Background: three hydraulic cylinders on a drill rig, two for tilting its bed and one for feeding, each need a bearing end on the piston rod.

- The rod is 70 mm in diameter and ends in a stub 50 mm across and 12 mm long, which is welded to this part. The end of the stub lies 55 mm from the pin's axis.
- A 60 mm pin crosses the rod's axis at right angles. It runs in a bronze bush, 68 mm outside and 80 mm long, pressed in after welding.
- The narrowest gap between the neighbours at its sides is 80.8 mm.
- The nearest plate lies 95 mm from the pin's axis.
- The rod pushes with up to 165 kN and pulls with up to 84 kN.
- The bush must be greased from the side away from the rod.
- Mud and water; 360 needed a year.

On the 60 × 80 mm bush, 165 kN makes 34 MPa, so the bush sets the width of 80 mm and the eye simply surrounds it.

It is turned from S355, which welds readily to the rod. An outside diameter of 130 mm leaves 31 mm of wall round the 68 mm seat. The two walls together have 4,960 mm², so 84 kN of pull stresses them to only 17 MPa.

A flat is milled 55 mm from the axis. There it is 69 mm high, which matches the 70 mm rod, and the weld can fill the whole groove round the stub. It still leaves 21 mm behind the bush.

Welding draws the ring out of round, so the seat is bored to size afterwards. Opposite the flat, a drilling tapped M8 for a grease nipple runs straight through to the seat. Chamfers of 3 mm break the outer edges, and one of 1 mm on one side leads the bush in.

The part in build123d (millimetres):

```python
"""Rod eye."""

from build123d import *

PITCH = {8: 1.25, 10: 1.5, 12: 1.75, 16: 2, 20: 2.5, 24: 3, 30: 3.5}  # ISO 261 coarse threads
NIPPLE_D = 8
EYE_D, EYE_W, EYE_FLAT, SHAFT_D, BUSH_WALL = 130, 80, 55, 60, 4
BUSH_SEAT = SHAFT_D + 2 * BUSH_WALL


def at(x=0, y=0, z=0, z_dir=(0, 0, 1), x_dir=None):
    return Plane((x, y, z), x_dir or ((0, 1, 0) if z_dir[0] else (1, 0, 0)), z_dir).location


def outline(*corners):
    """A flat face through corners (x, y) or (x, y, radius)."""
    points = [c[:2] for c in corners]
    if sum(a[0] * b[1] - a[1] * b[0] for a, b in zip(points, points[1:] + points[:1])) < 0:
        points.reverse()
    face = Face(Wire.make_polygon(points))
    for x, y, radius in (c for c in corners if len(c) > 2):
        face = face.fillet_2d(radius, [face.vertices().sort_by_distance((x, y, 0))[0]])
    return face


def half_section(*corners):
    """Half the section of a turned piece, through corners (diameter, z) or (diameter, z, chamfer)."""
    spots, points = [Vector(c[0] / 2, c[1]) for c in corners], []
    for k, corner in enumerate(corners):
        neighbours = (spots[k - 1], spots[(k + 1) % len(spots)])
        points += [spots[k] + (n - spots[k]).normalized() * corner[2] for n in neighbours] if len(corner) > 2 else [spots[k]]
    return Plane.XZ * outline(*[(p.X, p.Y) for p in points])


def tapped(size, depth, pitch=None):
    """The sizes of a blind tapped hole: thread, and a core hole that leaves room for the tap's lead and the drill's point."""
    pitch = pitch or PITCH[size]
    return dict(radius=(size - pitch) / 2, depth=depth + 4 * pitch, counter_bore_radius=size / 2, counter_bore_depth=depth)


def grease_way(depth):
    """The sizes of a drilling whose mouth is tapped for a grease nipple."""
    return {**tapped(NIPPLE_D, 9), "depth": depth}


EYE_NIPPLE = at(-EYE_D / 2, 0, EYE_W / 2, (-1, 0, 0))

with BuildPart() as part:
    revolve(half_section((BUSH_SEAT, 0), (EYE_D, 0, 3), (EYE_D, EYE_W, 3), (BUSH_SEAT, EYE_W, 1)))
    split(bisect_by=Plane.YZ.offset(EYE_FLAT), keep=Keep.BOTTOM)
    with Locations(EYE_NIPPLE):
        CounterBoreHole(**grease_way((EYE_D - SHAFT_D) / 2))

result = part.part
```
